A toy robot's fixed arm ends in a ball hand and is split upright into two halves; this is the rear one. Take the hand's centre as datum, with x toward the torso and z up. The front half meets it on the plane through the datum, where its 4.4 mm boss stands 0.5 mm proud for a 2.2 x 8 mm screw from behind; its tongue, 8.55 high, 1.55 wide and 1.5 proud, sits at x 17.7, z 11. The torso's wall lies from x 15.6 to 17.6, with a notch open at the top, 6.5 mm wide at z 4.5 and 7.5 at z 17.7. Behind the wall is a pocket 10.5 mm wide, ending at x 19.85. The head's underside closes over the arm at z 13.7. Children will lift the 310 g robot by this hand; 50,000 are needed a year.

Lifting puts 3.0 N on the hand, or 3.0 × 15.6 = 47 N mm at the torso's wall. On a 6.4 mm arm with a 2.4 mm bore that is about 2 MPa, so moulding and feel set the sizes. The piece is an ABS half shell with 2 mm walls, drawn straight off the split plane.

A 1.7 mm flange behind the torso's wall keeps the arm from being pulled out. It is 5 mm wide on this half and drops into the pocket from above. A shoulder ends 0.1 mm under the head, which stops the arm from rising again.

One screw holds the halves, in a 4.5 mm recess in the hand, with 1.5 mm of plastic under its head. A socket there takes the front boss. At the far end, a groove 1.7 mm wide takes the tongue, so the halves bend together.

The part in build123d (millimetres):

```python
"""Left arm rear."""

import math
from functools import cache
from build123d import *

RIB_DRAFT = 0.5
CUT = Mode.SUBTRACT
SCREW_D = 2.2
PILOT_D = 1.8
CLEAR_D = 2.5
BOSS_D = 4.4
HEAD_Z = 75.6
HEAD_H = 68.6
TORSO_Z = (23.3, 45.3)
HAND_AT, HAND_R, HAND_HOLE, HAND_SEAT = (46.5, 27.6), 8.35, 4.5, -2
ARM_R, ARM_WALL = 3.2, 2
ARM_LINE = [(43, 30.6), (36.2, 33.1), (29.5, 37.2)]
ROOT_X, ROOT_BOTTOM, ROOT_W = (26.9, 28.6, 30.6), 32.1, 10
FRAMES = {"X": (Plane.YZ, 1), "Y": (Plane.XZ, -1), "Z": (Plane.XY, 1)}


def oblong(width, height, radius=0, at=(0, 0), turn=0):
    with BuildSketch() as outline:
        with Locations(at):
            if radius:
                RectangleRounded(width, height, radius, rotation=turn)
            else:
                Rectangle(width, height, rotation=turn)
    return outline.sketch


def between(u0, u1, v0, v1, radius=0):
    return oblong(abs(u1 - u0), abs(v1 - v0), radius, ((u0 + u1) / 2, (v0 + v1) / 2))


def discs(diameter, *places):
    with BuildSketch() as outline:
        with Locations(*places or [(0, 0)]):
            Circle(diameter / 2)
    return outline.sketch


def slot(length, width, at=(0, 0), turn=0):
    with BuildSketch() as outline:
        with Locations(at):
            SlotCenterToCenter(length, width, rotation=turn)
    return outline.sketch


def pull(outline, axis, start, end, draft=0, mode=Mode.ADD):
    """Extrudes an outline along an axis from start to end, narrowing by the draft."""
    plane, sign = FRAMES[axis]
    way = math.copysign(1, sign * (end - start))
    bodies = extrude(outline, amount=abs(end - start), dir=(0, 0, way), mode=Mode.PRIVATE).solids()
    if draft:
        bodies = [b.draft(b.faces().filter_by(Plane.XY, reverse=True), Plane((0, 0, 0), z_dir=(0, 0, way)), draft) for b in bodies]
    add([b.moved(plane.offset(sign * start).location) for b in bodies], mode=mode)


def posts(diameter, places, axis, root, tip, draft=RIB_DRAFT, mode=Mode.ADD):
    """Round bosses or cored holes that have this diameter at their tip."""
    pull(discs(diameter + 2 * abs(tip - root) * math.tan(math.radians(draft)), *places), axis, root, tip, draft, mode)


def pilot_holes(places, axis, mouth, floor):
    """Holes for tapping screws, with a lead-in."""
    pull(discs(PILOT_D, *places), axis, mouth, floor, RIB_DRAFT, CUT)
    pull(discs(SCREW_D + 0.1, *places), axis, mouth, mouth + math.copysign(0.35, floor - mouth), 45, CUT)


@cache
def arm_body(inset=0):
    """The right arm with its hand, about the hand's centre."""
    with BuildPart() as arm:
        with BuildLine(Plane.XZ) as line:
            ThreePointArc(*[(x - HAND_AT[0], z - HAND_AT[1]) for x, z in ARM_LINE])
        with BuildSketch(Plane(line.line @ 0, x_dir=(0, 1, 0), z_dir=line.line % 0)):
            Circle(ARM_R - inset)
        sweep(path=line.line)
        split(bisect_by=Plane.YZ.offset(ROOT_X[2] - HAND_AT[0] + inset))
        Sphere(HAND_R - inset, rotation=(90, 0, 0))
    return arm.part


ROOT_KEY = (ROOT_X[0] + 1.9 - HAND_AT[0], ROOT_BOTTOM + 6.5 - HAND_AT[1])  # it joins the halves against bending
HAND_JOINT = HAND_SEAT + 1.5
side = -1
hand = -1

inner, wall, outer = (x - HAND_AT[0] for x in ROOT_X)
bottom, top = ROOT_BOTTOM - HAND_AT[1], TORSO_Z[1] - HAND_AT[1]
with BuildPart() as half:
    add(arm_body())
    # The root fills the torso's notch, and its shoulder lies under the head
    pull(between(inner, wall, bottom, top), "Y", 0, side * ROOT_W / 2, RIB_DRAFT)
    pull(between(inner + 0.5, outer + 0.1, bottom, top), "Y", 0, side * ARM_R, RIB_DRAFT)
    pull(between(outer - 0.5, outer + 1.8, 10, HEAD_Z - HEAD_H / 2 - 0.1 - HAND_AT[1]), "Y", 0, side * 1.5, RIB_DRAFT)
    split(bisect_by=Plane.XZ, keep=Keep.TOP if side < 0 else Keep.BOTTOM)
    add(arm_body(ARM_WALL), mode=CUT)
    if side < 0:
        posts(HAND_HOLE + 2.2, [(0, 0)], "Y", ARM_WALL - HAND_R, 0)
        posts(HAND_HOLE - 0.1, [(0, 0)], "Y", -HAND_R, HAND_SEAT, mode=CUT)
        fillet(half.edges().filter_by(GeomType.CIRCLE).sort_by(Axis.Y)[0], 0.4)
        pull(discs(CLEAR_D), "Y", HAND_SEAT, 0, mode=CUT)
        posts(BOSS_D + 0.1, [(0, 0)], "Y", 0, HAND_JOINT, 15, CUT)
        pull(slot(7, 1.7, ROOT_KEY, 90), "Y", 0, -1.8, 3, CUT)
    else:
        posts(BOSS_D, [(0, 0)], "Y", HAND_R - ARM_WALL + 0.2, HAND_JOINT)
        pilot_holes([(0, 0)], "Y", HAND_JOINT, HAND_R - 1.6)
        pull(slot(7, 1.55, ROOT_KEY, 90), "Y", 0, -1.5, 3)
    if hand < 0:
        mirror(about=Plane.YZ, mode=Mode.REPLACE)

result = half.part
```
